- A power switch sits on top of a floating drone. This part lies between the switch's head and the hull, and must let no water past.
- Datum: the switch's axis, and the hull's flat top at z = 0.
- Hull: a Ø10.2 mm hole; the flat round it is Ø26 mm, and toward the bow a wall stands at Ø24 mm.
- Switch: thread M10 × 0.75; head Ø11.8 mm and 1 mm thick, to lie with its top at z = 3.5 mm. A sealing washer 10 × 12 × 0.5 mm goes under the head. A nut inside the hull pulls the switch down.
- An O-ring of 10 mm bore and 1.5 mm cord seals against the hull.
- Load: the nut's clamping force and a thumb.
- Rain, spray, sun, fresh water.
- Needed: 10,000 a year.

Two leak paths need closing: under the bezel, and between bezel and switch. The underside has a recess Ø14 × 1.15 mm round the thread, which squeezes the 1.5 mm O-ring by 23%. Outside it a flat foot, Ø23.6 mm, stands on the hull and stops the squeeze there. It leaves 0.2 mm to the wall toward the bow.

On top, a seat at 2.1 mm takes the sealing washer, and a Ø12.2 mm counterbore takes the head with 0.2 mm all round. The rim ends at 3.5 mm, level with the head, and slopes down to the foot so that nothing catches on it.

The web between both recesses is only 0.95 mm thick. The nut must therefore be tightened to a set torque.

It is moulded in black PC-ABS, whose pigment slows the sun's damage. All faces open up or down, so two plates make it, meeting in the bore. The gate sits on the foot's edge and is fitted facing aft, where no wall stands close.

The model, in FreeCAD:

```python
"""Button bezel."""

import math

import FreeCAD as App
import Part
from FreeCAD import Vector

BEZEL_LEDGE = 2.1
BEZEL_TOP = 3.5


def turned(points):
    """A profile of (radius, z) revolved about Z; a third number rounds that corner."""
    return shape(points).revolve(Vector(0, 0, 0), Vector(0, 0, 1), 360)


def shape(points):
    """A polygon; a third number rounds that corner."""
    corners = [Vector(p[0], 0, p[1]) for p in points]
    edges = []
    start = corners[0]
    for i in range(1, len(points)):
        corner = corners[i]
        if len(points[i]) > 2 and points[i][2] > 0:
            r = points[i][2]
            back = (corners[i - 1] - corner).normalize()
            ahead = (corners[(i + 1) % len(corners)] - corner).normalize()
            inward = (back + ahead).normalize()
            half = back.getAngle(ahead) / 2
            a = corner + back * (r / math.tan(half))
            b = corner + ahead * (r / math.tan(half))
            middle = corner + inward * (r / math.sin(half) - r)
            edges.append(Part.LineSegment(start, a).toShape())
            edges.append(Part.Arc(a, middle, b).toShape())
            start = b
        else:
            edges.append(Part.LineSegment(start, corner).toShape())
            start = corner
    edges.append(Part.LineSegment(start, corners[0]).toShape())
    return Part.Face(Part.Wire(edges))


result = turned([(5.1, 1.15), (7, 1.15), (7, 0), (11.8, 0), (11.8, 1.2, 0.5), (9.2, 1.4), (7.8, BEZEL_TOP, 0.5), (6.1, BEZEL_TOP), (6.1, BEZEL_LEDGE), (5.1, BEZEL_LEDGE)])
Part.show(result)
```
